A small line laser has to look across the seabed from well below an underwater vehicle's frame. This part holds it there.

The datum is the top face of the frame rail, a 40 x 40 mm tube in 316. The part stands against the rail's vertical outer face.

- The laser is a block of 60 x 24 x 22 mm and 110 g. Its middle is 595 mm below the datum. Two M4 threads, 30 mm apart one above the other, open toward the part.
- Nothing may reach lower than 640 mm.
- The laser's thin lead needs something to be tied to on the way up.
- A knock of 300 N at the laser must not bend the part for good.
- It is used in sea water at 6,000 m, and drains on deck.
- Vehicles built a year: two, with two of these on each.

The knock sizes this part. The laser hangs 555 mm below the rail's underside, so 300 N gives 167 N·m. A 25 x 25 x 3 mm square tube has a section modulus of about 1,600 mm³ and sees roughly 100 MPa. In 316 that is half of yield, and the tube welds straight to the rail.

A square tube also gives the laser a flat seat and the cable ties something to grip. It is sawn to 625 mm, which ends 15 mm short of the limit.

The M4 screws go in from inside the tube. The wall at the laser has two 4.5 mm holes, at 15 and 45 mm from the lower end. The opposite wall has 8 mm holes in line with them, which pass the 7 mm screw heads and the key. No thread is needed in the thin wall.

Both ends stay open, so the tube floods and drains. There is a 6 mm vent 30 mm from the top.

The part in build123d (millimetres):

```python
"""Hanging rod. It lies along X about its middle: the top end, level with the datum, is at -X, and the lower end at +X. The laser sits on the +Y wall."""

from collections import namedtuple
from math import radians, tan
from build123d import *

Bore = namedtuple("Bore", "at way d depth thread pitch", defaults=(0, 0))
Section = namedtuple("Section", "w h wall r")
Bar = namedtuple("Bar", "section length start end bores", defaults=(0, 0, ()))
PITCH = {3: 0.5, 4: 0.7, 5: 0.8, 6: 1, 8: 1.25, 10: 1.5, 12: 1.75, 16: 2}
CLEAR = {3: 3.4, 4: 4.5, 5: 5.5, 6: 6.6, 8: 9, 10: 11, 12: 13.5, 16: 17.5}
Y = Vector(0, 1, 0)
LOW = (Align.CENTER, Align.CENTER, Align.MIN)
ROD_TUBE = Section(25, 25, 3, 3.5)
ROD_LENGTH = 625
VENT = 6


def one_wall(section, x, way, d):
    side = section.w if way.Y else section.h
    return Bore(tuple(Vector(x, 0, 0) - way * side / 2), way, d, section.wall + 1)


HANGING_ROD = Bar(ROD_TUBE, ROD_LENGTH, bores=[
    *(one_wall(ROD_TUBE, ROD_LENGTH / 2 - x, way, d) for x in (15, 45) for way, d in ((-Y, CLEAR[4]), (Y, 8))), one_wall(ROD_TUBE, 30 - ROD_LENGTH / 2, -Y, VENT)])


def drill(bores):
    """Cuts the bores. A thread is drawn plain, at its major diameter; the core hole runs on below it."""
    for bore in bores:
        with Locations(Plane(bore.at, z_dir=bore.way)):
            Cylinder(bore.d / 2, bore.thread or bore.depth, align=LOW, mode=Mode.SUBTRACT)
            if 0 < bore.thread < bore.depth:
                Cylinder((bore.d - (bore.pitch or PITCH[bore.d])) / 2, bore.depth, align=LOW, mode=Mode.SUBTRACT)


bar = HANGING_ROD

w, h, wall, r = bar.section
with BuildPart() as piece:
    with BuildSketch(Plane.YZ):
        if r == w / 2:
            Circle(r)
            Circle(r - wall, mode=Mode.SUBTRACT)
        else:
            RectangleRounded(w, h, r)
            RectangleRounded(w - 2 * wall, h - 2 * wall, r - wall, mode=Mode.SUBTRACT)
    extrude(amount=bar.length / 2 + w, both=True)
    for end, mitre in ((-1, bar.start), (1, bar.end)):
        split(bisect_by=Plane((end * bar.length / 2, 0, 0), z_dir=(-end, end * tan(radians(mitre)), 0)))
    drill(bar.bores)

result = piece.part
```
